A servo motor in a robot's elbow drives a larger gear through this part, which sits on the motor's shaft. Distances are measured from the motor's flange face.

1. Shaft: 14 across, 28 long, with a 5 mm wide key to DIN 6885 from 10 to 27.
2. Mating gear: module 1, 52 teeth, 20° pressure angle, centre 44 from the shaft. It lies from 16.5 to 26.5.
3. The motor's spigot is 3 high. A housing wall stands at 31.
4. The motor's mounting plate, with a 50 mm hole, is put on after this part and must pass over it.
5. Peak torque 1.4 N m in both directions, up to 4,800 rpm, in fluid grease. It must not creep along the shaft.
6. Yearly need: 300.

The centre distance fixes 36 teeth of module 1. They are 38 across the tips, which passes easily through the 50 hole. The part is 16MnCr5, turned, broached, hobbed, case-hardened and ground, because fast reversing gears need hard flanks.

The teeth are 12 wide and overlap the mating gear by 1 at each side. A hub, 26 across and 10 long, fills the space towards the motor and gives the fixing screw a place outside the teeth. The whole part is 22 long and sits from 5.5 to 27.5, clear of the spigot and of the housing wall.

The key carries the torque: 1.4 N m at a radius of 7 is 200 N. An M4 set screw opposite the keyway stops the part from creeping. Above the keyway 3.7 mm of hub remains, and 7.4 mm under the tooth roots.

CAD program (FreeCAD, mm):

```python
"""Motor pinion. z = 0 is the free end of its hub, 5.5 from the motor's flange face; z points away from the motor."""

import math
import FreeCAD as App
import Part
from FreeCAD import Vector


def polar(radius, angle):
    return Vector(radius * math.cos(math.radians(angle)), radius * math.sin(math.radians(angle)), 0)


def spaced(count, first=0):
    return [first + k * 360 / count for k in range(count)]


KEY = {8: (3, 1.4), 10: (3, 1.4), 14: (5, 2.3), 19: (6, 2.8)}  # DIN 6885: width, depth in the hub
LEAD_IN = 0.5
MOTOR_SHAFT = 14
GEAR_MODULE, GEAR_TEETH, GEAR_WIDTH = 1, 36, 12
BACKLASH = 0.08


def gear_outline(module, teeth):
    """Involute teeth of 20 degrees, one of them on +x."""
    pitch = module * teeth / 2
    base, root, tip = pitch * math.cos(math.radians(20)), pitch - 1.25 * module, pitch + module

    def half(r):  # half the tooth's angle at radius r
        involute = lambda a: math.tan(a) - a
        return math.degrees((math.pi * module / 2 - BACKLASH) / (2 * pitch) + involute(math.radians(20)) - involute(math.acos(min(base / r, 1))))

    edges = []
    for a in spaced(teeth):
        flanks = [[polar(r, a + s * half(r)) for r in (root, pitch, tip)] for s in (-1, 1)]
        edges += [
            Part.Arc(*flanks[0]).toShape(),
            Part.LineSegment(flanks[0][2], flanks[1][2]).toShape(),
            Part.Arc(*flanks[1][::-1]).toShape(),
            Part.LineSegment(flanks[1][0], polar(root, a + 360 / teeth - half(root))).toShape(),
        ]
    return Part.Face(Part.Wire(edges))


def keyed_bore(part, shaft, low, high):
    """Cuts a bore with a keyway on +x, DIN 6885, into the part."""
    width, depth = KEY[shaft]
    bore = Part.makeCylinder(shaft / 2, high - low, Vector(0, 0, low))
    keyway = Part.makeBox(shaft / 2 + depth, width, high - low, Vector(0, -width / 2, low))
    return part.cut(bore).cut(keyway)


HUB_D, HUB_LENGTH, HUB_SCREW = 26, 10, 4  # the pinion's hub and its set screw

hub = Part.makeCylinder(HUB_D / 2, HUB_LENGTH)
gear = gear_outline(GEAR_MODULE, GEAR_TEETH).extrude(Vector(0, 0, GEAR_WIDTH))
gear.translate(Vector(0, 0, HUB_LENGTH))
piece = hub.fuse(gear).removeSplitter()

lead_in = Part.makeCone(MOTOR_SHAFT / 2 + LEAD_IN, MOTOR_SHAFT / 2, LEAD_IN)
set_screw_hole = Part.makeCylinder(
    HUB_SCREW / 2,
    (HUB_D - MOTOR_SHAFT) / 2 + 1,
    Vector(-HUB_D / 2, 0, HUB_LENGTH / 2 - 0.5),
    Vector(1, 0, 0),
)
piece = piece.cut(lead_in).cut(set_screw_hole)
piece = keyed_bore(piece, MOTOR_SHAFT, 0, HUB_LENGTH + GEAR_WIDTH)

result = piece.removeSplitter()
Part.show(result)
```
